- Closes a terminal box on a robot's moving carriage; a fitter takes it off to reach the wires without unplugging anything.
- Box: sheet steel floor, back and lid, 166.6 mm wide and 116 mm high, open at the front and both sides. Datum: the floor's underside, and a plane 2.5 mm in front of its front edge. The back lies at 108 mm.
- Fixing points: one M4 thread in each side, 42 mm back and 14 mm up, facing outward.
- Cables leave through both sides in clamps that stay on the box: from 68 to 102 mm back and up to 23.5 mm high. Among them are 230 V motor cables, so the box is earthed.
- A 34 mm conduit rises from a gland in the lid, 30 mm back and 134 mm from the box's left side, and arches away over the back. Otherwise there is free space above the box, and a few millimetres in front.
- Load: its own weight, shaken at up to 25 m/s².
- Oil mist and the odd knock. 300 a year.

Three open sides and a closed back call for a U: one sheet with two bends makes front and sides together, with no corner seams to weld. At 170 mm outside and 1.5 mm thick it is 167 mm inside, 0.2 mm clear of the box on each side.

The cable clamps decide how it comes off. A notch in each side, 41 mm long and 24 mm high, is open at the bottom and at the back, so the cover is drawn forward a little and lifted straight up while the cables stay in place. With no top and an open back, it passes the conduit too.

Two M4 screws, one in each side, hold it. They sit low, near the clamps, where the box has its threads. DC01 steel folds cleanly and takes knocks.

Laser cutting makes outline, notches and holes in the flat, which suits 300 a year without a tool. Tumbling takes the sharp edges off for the fitter's hands, and powder coating keeps the oil mist from the steel. Coated all over, though, the cover would be insulated from the earthed box, with 230 V cables behind it. So a 10 mm circle round each screw hole is masked on the outside before coating: the button heads, 7.6 mm wide, bear on bare steel, and the screws earth the cover through the box's threads. The box's designer is asked to keep those two threads free of powder. A smear of grease after tightening keeps rust from the 1.2 mm of bare steel that shows round each head.

The model, in CadQuery:

```python
"""Terminal cover."""

import cadquery as cq

SHEET_T = 1.5
SHEET_R = 1.5
BOX_W = 170
BOX_D = 108
BOX_H = 116
BOX_SCREW = (42, 14)
BOX_NOTCH_Y = 67
BOX_NOTCH_H = 24
CLEARANCE = {2.5: 2.9, 3: 3.4, 4: 4.5, 5: 5.5, 6: 6.6, 8: 9}

inside = (
    cq.Workplane("XY")
    .box(BOX_W - 2 * SHEET_T, BOX_D - SHEET_T, BOX_H, centered=False)
    .edges("|Z and <Y")
    .fillet(SHEET_R)
    .translate((SHEET_T, SHEET_T, 0))
)
cover = (
    cq.Workplane("XY")
    .box(BOX_W, BOX_D, BOX_H, centered=False)
    .edges("|Z and <Y")
    .fillet(SHEET_R + SHEET_T)
    .cut(inside)
)

notch = (      # open downward, so that it lifts off over the motor cables
    cq.Workplane("YZ", origin=(0, BOX_D, 0))
    .rect(2 * (BOX_D - BOX_NOTCH_Y), 2 * BOX_NOTCH_H)
    .extrude(BOX_W)
    .edges("|X")
    .fillet(1)
)
cover = cover.cut(notch)

# 10 mm round each is masked outside before coating: the screws earth the cover
screw_holes = cq.Workplane("YZ").moveTo(*BOX_SCREW).circle(CLEARANCE[4] / 2).extrude(BOX_W)
cover = cover.cut(screw_holes)

result = cover
```
